This is the inlet half of a small pressure vessel that holds about 50 cc of poured beads with a 3 cc wad behind them, at 17.2 bar and 100 °C, with no burst below 60 bar; 3,000 are needed a year, at 85 g or less. Measured from its open rim, it meets the other half for good at 0 (31.75 mm outside, with a spigot of 28.95 mm entering 1.5 mm), carries a wrapped label up to 46 mm and a 32 mm spring clip from 58 to 73 mm, and must end within 128 mm. In that end, on the axis, sits a fitting to SAE J1926 size 4, with a 7/16-20 stud 11 mm long, an O-ring of 8.92 × 1.83 mm and a 15 mm shoulder that is pulled down with 9 kN; the beads are poured in there before it is fitted.

A deep cup with one closed end suits cold extrusion: an annealed 6061 slug becomes the shell, which is aged to T6 and then machined. It weighs about 68 g; in steel it would be near 200 g.

The 2.5 mm wall sees 35 MPa at 60 bar. Its thickness serves the rim, where a socket of 29 × 1.5 mm leaves 1.375 mm outside the spigot. A 0.8 mm bevel there makes half the weld's vee.

The barrel stays straight for 85 mm, past the clip. Inside it ends in a dome, outside in two blended arcs of 14 and 6 mm radius, so the wall stays at least 2.5 mm thick on its way to the 18 mm neck.

The neck is tapped 14 mm deep, 3 mm more than the stud needs, with 3.4 mm of metal round the thread. Its face carries the shoulder outside a 12.45 mm gland mouth: 9 kN on 55 mm² is 164 MPa, which T6 bears and annealed metal would not.

The part in CadQuery (millimetres):

```python
"""Body half. The neck is up; z = 0 lies 0.75 mm above the open rim, halfway up the socket for the spigot."""

from math import acos, cos, degrees, radians, sin, tan
import cadquery as cq

BODY_D, BODY_L = 31.75, 228
NECK_D, NECK_L = 18, 14
SHOULDER_R, BLEND_R = 14, 6
WALL, DOME_Z = 2.5, 84  # the bed's room ends in a dome
LAP_D = 29
LAP_L = 1.5
WELD_BEVEL = 0.8
EDGE = 0.2  # edge break
SHOULDER_ANGLE = degrees(acos(1 - (BODY_D - NECK_D) / 2 / (SHOULDER_R + BLEND_R)))
END_Z, RIM_Z, BED_R = BODY_L / 2, -LAP_L / 2, BODY_D / 2 - WALL
NECK_Z = END_Z - NECK_L
SHOULDER_Z = NECK_Z - (SHOULDER_R + BLEND_R) * sin(radians(SHOULDER_ANGLE))
THREAD = 11.11
GLAND_D, GLAND_L, GLAND_ANGLE = 12.45, 2.4, 12
NECK_THREAD_L, NECK_CORE = 14, 9.9
GLAND_FOOT_D = GLAND_D - 2 * GLAND_L * tan(radians(GLAND_ANGLE))
GLAND = [(GLAND_D, END_Z), (GLAND_FOOT_D, END_Z - GLAND_L), (NECK_CORE, END_Z - GLAND_L - (GLAND_FOOT_D - NECK_CORE) / 2)]


def turned(outline):
    """Revolves an outline of (diameter, z) about the axis."""
    points = [(d / 2, z) for d, z in outline] + [(0, outline[-1][1]), (0, outline[0][1])]
    return cq.Workplane("XZ").polyline(points).close().revolve(360, (0, 0, 0), (0, 1, 0))


def half_shell():
    shoulder_end = (
        BODY_D / 2 - SHOULDER_R * (1 - cos(radians(SHOULDER_ANGLE))),
        SHOULDER_Z + SHOULDER_R * sin(radians(SHOULDER_ANGLE)),
    )
    dome_middle = (BED_R * sin(radians(45)), DOME_Z + BED_R * cos(radians(45)))
    shell = (
        cq.Workplane("XZ")
        .moveTo(BED_R, DOME_Z)
        .lineTo(BED_R, RIM_Z)
        .lineTo(BODY_D / 2, RIM_Z)
        .lineTo(BODY_D / 2, SHOULDER_Z)
        .tangentArcPoint(shoulder_end, relative=False)
        .tangentArcPoint((NECK_D / 2, NECK_Z), relative=False)
        .lineTo(NECK_D / 2, END_Z)
        .lineTo(0, END_Z)
        .lineTo(0, DOME_Z + BED_R)
        .threePointArc(dome_middle, (BED_R, DOME_Z))
        .close()
        .revolve(360, (0, 0, 0), (0, 1, 0))
    )
    return (
        shell.faces(">Z").edges("%CIRCLE").chamfer(EDGE)
        .faces(">Z").workplane(origin=(0, 0, END_Z))
        .cboreHole(NECK_CORE, THREAD, NECK_THREAD_L)
        .cut(turned(GLAND))
    )


lap = cq.Workplane("XY", origin=(0, 0, RIM_Z)).circle(LAP_D / 2).extrude(LAP_L)

half = half_shell().cut(lap)
half = half.faces("<Z").edges(cq.selectors.RadiusNthSelector(-1)).chamfer(WELD_BEVEL)
half = half.faces("<Z").edges(cq.selectors.RadiusNthSelector(0)).chamfer(EDGE)

result = half
```
